Two of these a table, 80 a year, close the ends of a rate table's horizontal axis, where a round housing of 134 mm diameter stands out from each arm, 18 mm on one and 24 mm on the other. Measured from the arm's outer face, the housing has three M3 threads in its side, 9 out and 120 degrees apart, and the motor, connectors and leads reach 37 out; a cable already wired at both ends, 16 mm thick on one arm and 8 mm on the other, enters from the side 29 out, midway between two of the threads. The cover may reach 70 mm out, must keep fingers from the wiring in a laboratory, and comes off for service.

The cable is the awkward neighbour, since it is connected before the cover goes on. A closed hole would mean unplugging it. I cut a keyhole instead: a slot 17 wide from the open rim, ending in a 22 mm hole. The cover slides on over the 16 mm harness, and a split rubber bush then fills the hole. From the rim to the bush the slot stays open, but the housing stands close behind it, 18 mm out or more, so no finger gets in. Another bush bore suits the 8 mm lead, so one cover serves both arms.

The body is a cup turned from 6061-T6 and anodised, 140 outside and 55 long. Its 134.2 bore slips over the housing. Inside there are 52 mm of depth for contents that reach 37, which leaves room for the leads to bend. The wall of 2.9 mm is enough to sink the heads of three countersunk M3 screws. The outer rim is rounded 7 mm and the inner corner 4, so the wall stays even round the bend.

The model, in CadQuery:

```python
"""Axis cover. z runs outward along the axis; the arm's outer face, where the open rim stands, is at z = 40."""

import math

import cadquery as cq

METRIC = {2.5: (0.45, 2.05, 2.9, 5.5), 3: (0.5, 2.5, 3.4, 6.5), 4: (0.7, 3.3, 4.5, 8), 5: (0.8, 4.2, 5.5, 10),
          6: (1, 5, 6.6, 11), 8: (1.25, 6.8, 9, 15), 12: (1.5, 10.5, 13.5, 20), 16: (1.5, 14.5, 17.5, 26)}
LEAD_IN = 0.5                   # chamfer on turned edges and on the mouths of seats
SPAN = 300
ARM_T = 35
COVER_D, COVER_L, COVER_R, COVER_WALL = 140, 55, 7, 3
COVER_HOLE_D, COVER_HOLE_U, COVER_SLOT = 22, 69, 17  # a keyhole: the cover slides on over the wired harness
FRAME_W = 290
HOUSING_PLAY = 0.2
RADIAL_U = 49
RADIAL_ANGLES = (60, 180, 300)


def radial(d, u, angle):
    """A spot on a round wall of diameter d, looking outward."""
    x, y = math.cos(math.radians(angle)), math.sin(math.radians(angle))
    return cq.Workplane(cq.Plane(origin=(x * d / 2, y * d / 2, u), xDir=(0, 0, 1), normal=(x, y, 0)))


SINK_D = 6.9                    # for ISO 10642 M3, just under flush


def cup(d, start, end, r, hole_d, hole_u):
    """A turned cover that slips over a housing and is held by three countersunk screws."""
    base = cq.Workplane("XY", origin=(0, 0, start))
    inside = (
        base.circle(d / 2 - COVER_WALL + HOUSING_PLAY / 2)
        .extrude(end - COVER_WALL - start)
        .faces(">Z").edges().fillet(r - COVER_WALL)
    )
    cover = (
        cq.Workplane("XY", origin=(0, 0, start))
        .circle(d / 2)
        .extrude(end - start)
        .faces(">Z").edges().fillet(r)
        .cut(inside)
        .faces("<Z").edges(cq.selectors.RadiusNthSelector(0)).chamfer(LEAD_IN)
    )
    cover = cover.copyWorkplane(radial(d, hole_u, 0)).hole(hole_d, 2 * COVER_WALL)
    for angle in RADIAL_ANGLES:
        cover = cover.copyWorkplane(radial(d, RADIAL_U, angle)).cskHole(METRIC[3][2], SINK_D, 90, 2 * COVER_WALL)
    return cover


COVER_U = (SPAN - FRAME_W) / 2 + ARM_T

# the slot runs from the hole out through the open rim
cover_slot = (
    radial(COVER_D, COVER_U, 0)
    .slot2D(2 * (COVER_HOLE_U - COVER_U) + COVER_SLOT, COVER_SLOT)
    .extrude(-2 * COVER_WALL)
)

result = cup(COVER_D, COVER_U, COVER_U + COVER_L, COVER_R, COVER_HOLE_D, COVER_HOLE_U).cut(cover_slot)
```
